A bogie arm on a mobile robot is a 10 mm upright plate with a drive wheel at one end and a caster at the other; this part stiffens it against twist. Measure forward from the drive axle, up from the floor and outward from the arm's outer face. A pivot boss of 40 mm diameter crosses at 240 forward, 80 up. The caster's steel pad spans 435 to 525 forward and 130 to 140 up, and reaches 76 outward. The 200 mm tyre turns about the axle, 20 to 70 outward, and the caster's wheels sweep a 100 mm radius about 480 forward, up to 100 high. As the laden caster swivels, it twists the arm with 168 N m. The robot needs one for this side, 200 a year.

A flat plate is weak in torsion and a closed box is strong, so the part is a tray of 3 mm S235 whose flanges are welded to the arm. Laser cutting and folding need no special tool.

The tray is 40 mm deep. Near the pivot the box encloses about 43 × 113 mm, so its 3 mm walls see 168,000 / (2 × 4,900 × 3) = 6 MPa of shear.

It begins 110 mm from the axle, 10 mm clear of the tyre. A 40.3 mm hole lets the boss through for welding. Towards the caster the lower edge slopes up over the sweeping wheels, and a step fits the pad's rear face and top, so the twist enters directly there.

The box is shallowest at that end. The slope therefore runs out in a 60 mm radius instead of a sharp corner, and its flange stops short of the curve, which leaves the punch room.

By itself, this leaves the box open below from about 340 forward to the pad at 435. There the twist would fall chiefly on the arm's own plate, which is only 40 mm high just before the pad: 168,000 / (0.282 × 40 × 10²) = 149 MPa, some twenty-five times the shear near the pivot (0.282 is the torsion factor of a rectangle four times as high as thick). So a bent strip of S235, 6 mm thick, 37 mm wide and about 140 mm long, closes the box. It starts on the inside of the sloping flange, which it laps by 20 mm, and where its edge at the cheek is cut back 3 mm to clear the inside radius of the bend. It runs straight on to 140 high, and then lies level, with its last 10 mm on the pad's top. The closed box there encloses about 43 × 29 mm, and its 3 mm walls see 168,000 / (2 × 1,250 × 3) = 22 MPa.

Past the flange, the cheek's edge lies 3 mm above the line of the flange's inside. A 3 mm strip would meet the cheek only corner to corner there; the 6 mm strip overlaps it by 3 mm, and leaves a corner for the weld. The strip is welded to cheek and flange while the tray is open, then to arm and pad from below.

The model, in CadQuery:

```python
"""Left cheek. Closes the arm to a box against twist, from the wheel to the caster. Its outer face lies in XY, and four flanges fold up to the arm; a welded strip closes the box below, from the sloping flange to the caster's pad."""

import cadquery as cq
from math import cos, degrees, radians, sin, tan

CASTER_SEAT_T = 10
WHEEL_D = 200
PIVOT_Y = 240
PIVOT_Z = 80
BOSS_D = 40
CHEEK_T = 3
CHEEK_DEPTH = 40
CHEEK_SWEEP = 60  # the cheek keeps its depth up to the caster's pad, and its sloping edge runs out in a wide curve
STRIP_T = 6  # the flange's inside lies 3 below the cheek's edge, and the other 3 overlap the cheek
STRIP_DROP = 62  # brings the strip 20 down the inside of the sloping flange
STRIP_LAP = 10  # on the caster's pad
CASTER_Y = 480
CASTER_HEIGHT = 130


def angle_section(along, rise, t, lean=0):
    """Sheet bent at an inside radius of one thickness: a leg along +x, and a leg up +y that leans over it."""
    slant = tan(radians(lean))
    heel = t / cos(radians(lean)) + t * slant
    top = (rise * slant, rise)
    top_inside = (top[0] + t * cos(radians(lean)), top[1] - t * sin(radians(lean)))
    return (
        cq.Sketch()
        .polygon([(0, 0), (along, 0), (along, t), (heel, t), top_inside, top, (0, 0)])
        .vertices(cq.selectors.NearestToPointSelector((0, 0, 0)))
        .fillet(2 * t)
        .reset()
        .vertices(cq.selectors.NearestToPointSelector((heel, t, 0)))
        .fillet(t)
        .reset()
    )


def foot_flange(x0, x1, low, reach, t):
    """A flange folded up from the lower edge of a web that lies in XY."""
    return (
        cq.Workplane("YZ", origin=(x0, low, 0))
        .placeSketch(angle_section(3 * t, t + reach, t))
        .extrude(x1 - x0)
    )


ARM_SEAT = CASTER_HEIGHT + CASTER_SEAT_T

start, end = WHEEL_D / 2 + 16, CASTER_Y + 20
outline = [(start, 52), (PIVOT_Y + 44, 52), (CASTER_Y - 92, CASTER_HEIGHT), (CASTER_Y - 45, CASTER_HEIGHT), (CASTER_Y - 45, ARM_SEAT), (end, ARM_SEAT), (end, 174), (start, 148)]
cheek = (
    cq.Workplane("XY")
    .polyline(outline)
    .close()
    .moveTo(PIVOT_Y, PIVOT_Z)
    .circle(BOSS_D / 2 + 0.15)
    .extrude(CHEEK_T)
    .edges(cq.selectors.NearestToPointSelector((*outline[2], CHEEK_T / 2)))
    .fillet(CHEEK_SWEEP)
)

for k, short in ((-1, 2), (0, 2), (1, CHEEK_SWEEP), (6, 2)):  # the sloping flange ends early, clear of the curve, which leaves the punch room
    a, b = cq.Vector(*outline[k]), cq.Vector(*outline[k + 1])
    flange = foot_flange(2, (b - a).Length - short, -2 * CHEEK_T, CHEEK_DEPTH - CHEEK_T, CHEEK_T)
    cheek = cheek.union(cq.Workplane(obj=flange.val().moved(cq.Location(cq.Plane(a, b - a, (0, 0, 1))))))

a, b = cq.Vector(*outline[1]), cq.Vector(*outline[2])
way, strip_top = (b - a).normalized(), ARM_SEAT + STRIP_T
knee = a.x + ((strip_top - a.y) * way.x - STRIP_T + CHEEK_T) / way.y  # where the strip turns level
lean = -degrees(way.getAngle(cq.Vector(0, 1, 0)))

# closes the box from the sloping flange to the caster's pad
strip = (
    cq.Workplane(cq.Plane((knee, strip_top, CHEEK_DEPTH), (1, 0, 0), (0, 0, -1)))
    .placeSketch(angle_section(CASTER_Y - 45 + STRIP_LAP - knee, STRIP_DROP, STRIP_T, lean))
    .extrude(CHEEK_DEPTH - CHEEK_T)
)
# clears the inside radius of the flange's bend
clearance = (
    cq.Workplane(cq.Plane(b - way * (CHEEK_SWEEP - 2), way, (0, 0, 1)))
    .center(-20, 0)
    .box(40, 40, 2 * CHEEK_T, centered=(True, True, False))
)
cheek = cheek.union(strip.cut(clearance))

result = cheek
```
